Under the rear of a robot trolley the driven axle's chain wheel hangs lower than the floor plate, which stops short of it. The gap must be closed against fingers, leaves and splashes from below. Heights are from the underside of the two frame pipes, lengths from the trolley's middle toward the rear.

- Frame pipes 28 mm across, with a flat rib 10 mm wide along each of their four sides, run lengthwise at 138 mm either side of the middle. They take M4 screws from below at 310 and 360.
- The floor plate's underside is at height 28 and its rear edge at 280.
- The chain wheel, with its chain, is centred at 340 and comes down to height 15.
- A cross pipe and the corner posts begin at 406. The cross pipe has the frame pipes' section and height, and drains through 4 mm holes in the middle of its lower rib, at 420.
- It carries nothing, and comes off when the chain is serviced.
- 30 a year, for damp greenhouses.

Since the chain comes down to height 15, the sheet has to pass below it. I lay it flat against the underside of the pipes, where four screws hold it and it can be dropped without touching anything else.

That leaves an upright opening between this sheet and the floor plate. A lip folded up at 277, just under the floor's edge, closes it and ends 2 mm below the floor. The lip stands between the pipes, which are 248 mm apart inside, so it is 244 wide. From 284 rearward the sheet widens to 292 mm to reach under both pipes. Because the wide part starts 4 mm behind the bend, the bend runs clear from edge to edge and needs no relief cuts.

The wide part ends at 404, just ahead of the corner posts. If the whole sheet ended there, a slot 9 mm high would stay open under the cross pipe's front rib over some 200 mm, and fingers could reach the chain 46 mm away. So a tongue 244 mm wide carries the sheet on to 416, under the cross pipe's lower rib and 2 mm short of its drain holes. A wide part that began at 292 would also leave a gap of 9 x 14 mm beside the narrow part, under each frame pipe's inner rib. From 284 the gap is 9 x 6 mm, which lets in no more than a fingertip, and the chain is over 40 mm from it.

With no load to carry, 2 mm 5052 will do. It folds at a 2 mm inside radius and resists damp without paint. One laser cut and one bend make it, and tumbling breaks the edges.

CAD program (FreeCAD, mm):

```python
"""Rear tray."""

import math

import FreeCAD as App
import Part
from FreeCAD import Vector

DOWN = Vector(0, 0, -1)
SIDES = (-1, 1)
CLEAR = {2: 2.4, 2.5: 2.9, 3: 3.4, 4: 4.5, 5: 5.5, 6: 6.6, 8: 9}  # ISO 273 medium clearance holes
PIPE = 28
PIPE_R = PIPE / 2
FRAME_X = 138
SKIN = 2
TRAY_LIP, TRAY_END, TRAY_SCREW_Y = (238, 277), 404, (310, 360)  # this tray's lip is at 277; 238 belongs to another tray
TRAY_TONGUE = 416  # under the cross pipe's lower rib, short of its drain holes


def about(size, middle=0):
    return middle - size / 2, middle + size / 2


def block(xs, ys, zs, r=0):
    """A box between limits, its upright edges rounded by r."""
    box = Part.makeBox(xs[1] - xs[0], ys[1] - ys[0], zs[1] - zs[0], Vector(xs[0], ys[0], zs[0]))
    if r:
        upright = [e for e in box.Edges if e.BoundBox.ZLength > (zs[1] - zs[0]) / 2]
        box = box.makeFillet(r, upright)
    return box


def holes(d, spots, way, depth):
    return [Part.makeCylinder(d / 2, depth, spot, way) for spot in spots]


def folded(middle, t, xs):
    """A strip of sheet along its middle line, down and then back, bent with an inside radius of one thickness."""
    (y, top), (_, z), (end, _) = middle
    x = xs[0]
    inner, outer = t, 2 * t
    cy, cz = y + t / 2 + inner, z + t / 2 + inner  # centre of the bend

    def bend(r):
        k = r * math.sqrt(0.5)
        return Part.Arc(Vector(x, cy - r, cz), Vector(x, cy - k, cz - k), Vector(x, cy, cz - r)).toShape()

    def line(a, b):
        return Part.LineSegment(Vector(x, *a), Vector(x, *b)).toShape()

    section = Part.Wire([
        line((cy - outer, top), (cy - outer, cz)),
        bend(outer),
        line((cy, cz - outer), (end, cz - outer)),
        line((end, cz - outer), (end, cz - inner)),
        line((end, cz - inner), (cy, cz - inner)),
        bend(inner),
        line((cy - inner, cz), (cy - inner, top)),
        line((cy - inner, top), (cy - outer, top)),
    ])
    return Part.Face(section).extrude(Vector(xs[1] - xs[0], 0, 0))


TRAY_SCREWS = [Vector(s * FRAME_X, y, 0) for s in SIDES for y in TRAY_SCREW_Y]
lip = TRAY_LIP[1]

part = folded([(lip, PIPE - 2), (lip, -SKIN / 2), (TRAY_TONGUE, -SKIN / 2)], SKIN, about(2 * (FRAME_X - PIPE_R - 2)))
part = part.fuse(block(about(2 * FRAME_X + 16), (lip + 7, TRAY_END), (-SKIN, 0), 4))  # starts 4 behind the bend
part = part.removeSplitter()
part = part.cut(holes(CLEAR[4], TRAY_SCREWS, DOWN, SKIN))

result = part
Part.show(result)
```
